- Seals a 5.1 kg fan unit to the painted roof of an electrical cabinet, round a 291 mm square hole.
- Datum: the hole's centre. The unit's shoulder has a flat recess for the gasket, from 298.5 mm square inside to 317.5 mm square outside, with 2 mm outer corner radii.
- Four 7 mm square holes open into the recess at (±150, ±150) mm. The seal line must pass outside them.
- Gap from recess floor to roof: 3.5 mm as fitted, 2.5 mm for a moment while the unit latches.
- It must push up with more than the unit's weight, 50 N, so that the catches under the roof stay loaded. The fitter's whole push is limited to 200 N.
- Drips and splashes (IP54), dust, -10 to +55 °C.
- 4,000 a year.

Soft closed-cell foam, self-adhesive and 5 mm thick, is squeezed 30% in the 3.5 mm gap and 50% while latching. A steel-rule die cuts it as one unbroken loop, so there is no joint to leak.

The band is 5 mm wide. At about 15 kPa its 6,400 mm² push up with 96 N, enough to carry the 50 N unit and load the catches. Filling the whole recess would give about 176 N as fitted and more while latching, too close to the fitter's 200 N.

A plain square loop would run across the four holes and keep only 1 mm of seat beside them. So each corner steps outward round its hole and keeps the full 5 mm. The steps reach 317 mm overall, 0.25 mm inside the recess on each side. All corners are rounded at 1.5 mm.

CAD program (FreeCAD, mm):

```python
"""Roof gasket."""

import FreeCAD as App
import Part
from FreeCAD import Vector

SCREW_PITCH = 300
GROOVE_IN = 298.5
POST_CORE_W = 7
POST_CORE_R = 1.5
FOAM_T = 5
GASKET_IN, GASKET_W, GASKET_R = GROOVE_IN + 0.5, 5, POST_CORE_R  # its corners clear the four square holes in the recess


def gasket_edge(grown=0):
    """The corners of the roof gasket's inner edge, which steps out round the four square holes."""
    side = GASKET_IN / 2 + grown
    near, far = (SCREW_PITCH / 2 + way * (POST_CORE_W / 2 + grown) for way in (-1, 1))
    points = [(side, near), (far, near), (far, far), (near, far), (near, side)]
    for _ in range(3):
        points += [(-y, x) for x, y in points[-5:]]
    return points


def prism(points):
    """A block of the foam's thickness with these corners."""
    corners = [Vector(x, y, 0) for x, y in points]
    return Part.Face(Part.makePolygon(corners + corners[:1])).extrude(Vector(0, 0, FOAM_T))


gasket = prism(gasket_edge(GASKET_W)).cut(prism(gasket_edge()))
upright = [e for e in gasket.Edges if abs(e.CenterOfMass.z - FOAM_T / 2) < 0.01]
gasket = gasket.makeFillet(GASKET_R, upright)

result = gasket
Part.show(result)
```
